A robot's gearmotor must be held in line with its wheel axle, with a coupling between the two. Datum: the gearbox's face on the shaft's axis, lengths toward the wheel.

1. Gearbox: round pilot 32 mm, 3 mm high; four M5 threads, 10 mm above and below the axis and 26 mm to each side.
2. Wheel carrier: flat face at 43, with a 25 mm H7 bore 4 mm deep. Its four M5 screws come through on the gearbox's pattern.
3. Coupling: 30 mm across, from 5 to 40. Its set screws, at 10.5 and 34.5, must be within reach from above once all is bolted up.
4. The axle's 16 mm collar turns from 41 to 47.
5. At the lowest point of travel a steel plate lies 19 mm below the axis.
6. Torque: 5.3 N m. Two pieces are needed.

What counts is that pilot bore and spigot share one axis, since the coupling joins two shafts that each have their own bearings. I turn the mount from 6061 bar and cut the 32 mm bore, the 25 mm spigot and both faces in one chucking.

The bore is 41 mm deep and leaves 1 mm round the coupling and beyond its end. An 18 mm hole goes on through the spigot for the axle's collar.

The outside is 66 mm, which leaves 2.4 mm of wall outside the four screw holes. They are plain 5.5 mm holes, so long screws clamp carrier, mount and gearbox together. At a radius of 28 mm, 5.3 N m puts only 47 N on each.

A full round would reach 33 mm down and strike the plate, so a flat is milled 18 mm below the axis: 1 mm clear. Two 6 mm holes on top let a key reach the set screws.

The part in OpenSCAD (millimetres):

```openscad
// Motor mount. Centres the gearbox on the carrier, and houses the coupling. z = 0 is the gearbox's face; z points toward the wheel, x up.

$fn = 96;
eps = 0.01;

CLEAR_5 = 5.5;  // ISO 273 medium clearance hole
LEAD = 0.5;  // lead-in chamfer
WHEEL_WIDE = 30;
TRACK = 360;
CARRIER_THICK = 32;
CARRIER_BELOW = 18;
HUB_SPACER = 7;
AXLE_SPACER = 12;
BEARING_WIDE = 8;
HUB_X = TRACK / 2 - WHEEL_WIDE / 2;
CARRIER_X = HUB_X - HUB_SPACER;  // outer face
SEAT_DEEP = 2 * BEARING_WIDE + AXLE_SPACER;
SEAT_LIP_D = 25;
COLLAR_X = CARRIER_X - SEAT_DEEP;
COLLAR_LONG = 6;
STUB_LONG = 12;
TIE_GRID = [52, 20];
MOUNT_D = 66;
MOUNT_LONG = 43;
MOUNT_FLOOR = 2;
MOUNT_WAY_D = 18;
MOUNT_KEY_WAY_D = 6;
MOTOR_PILOT_D = 32;
PILOT_LONG = 3;
PILOT_PLAY = 0.03;
MOTOR_X = CARRIER_X - CARRIER_THICK - MOUNT_LONG;  // the gearbox's face
COUPLING_LONG = 35;
COUPLING_HUB = 11;
COUPLING_X = COLLAR_X - COLLAR_LONG - STUB_LONG + COUPLING_HUB - COUPLING_LONG;
HUBS = [COUPLING_HUB / 2, COUPLING_LONG - COUPLING_HUB / 2];  // their middles, with a key and a set screw each

r = MOUNT_D / 2;
bore = MOTOR_PILOT_D / 2;
way = MOUNT_WAY_D / 2;
spigot_r = (SEAT_LIP_D - PILOT_PLAY) / 2;
tip = MOUNT_LONG + PILOT_LONG;


// The holes in the motor mount through which a key reaches the coupling's set screws.
module set_screw_ways() {
    for (z = HUBS)
        translate([0, 0, COUPLING_X - MOTOR_X + z])
            rotate([0, 90, 0])
                cylinder(d = MOUNT_KEY_WAY_D, h = r + eps);
}


module tie_holes() {
    for (x = [-1, 1], y = [-1, 1])
        translate([x * TIE_GRID[1] / 2, y * TIE_GRID[0] / 2, -eps])
            cylinder(d = CLEAR_5, h = MOUNT_LONG + 2 * eps);
}


module mount() {
    difference() {
        rotate_extrude()
            polygon([
                [bore + LEAD, 0], [r - LEAD, 0], [r, LEAD], [r, MOUNT_LONG],
                [spigot_r, MOUNT_LONG], [spigot_r, tip - LEAD], [spigot_r - LEAD, tip], [way, tip],
                [way, MOUNT_LONG - MOUNT_FLOOR], [bore, MOUNT_LONG - MOUNT_FLOOR], [bore, LEAD]
            ]);
        // flat underside
        translate([-CARRIER_BELOW - r, -r - 1, -1])
            cube([r, 2 * r + 2, tip + 2]);
        tie_holes();
        set_screw_ways();
    }
}

mount();
```
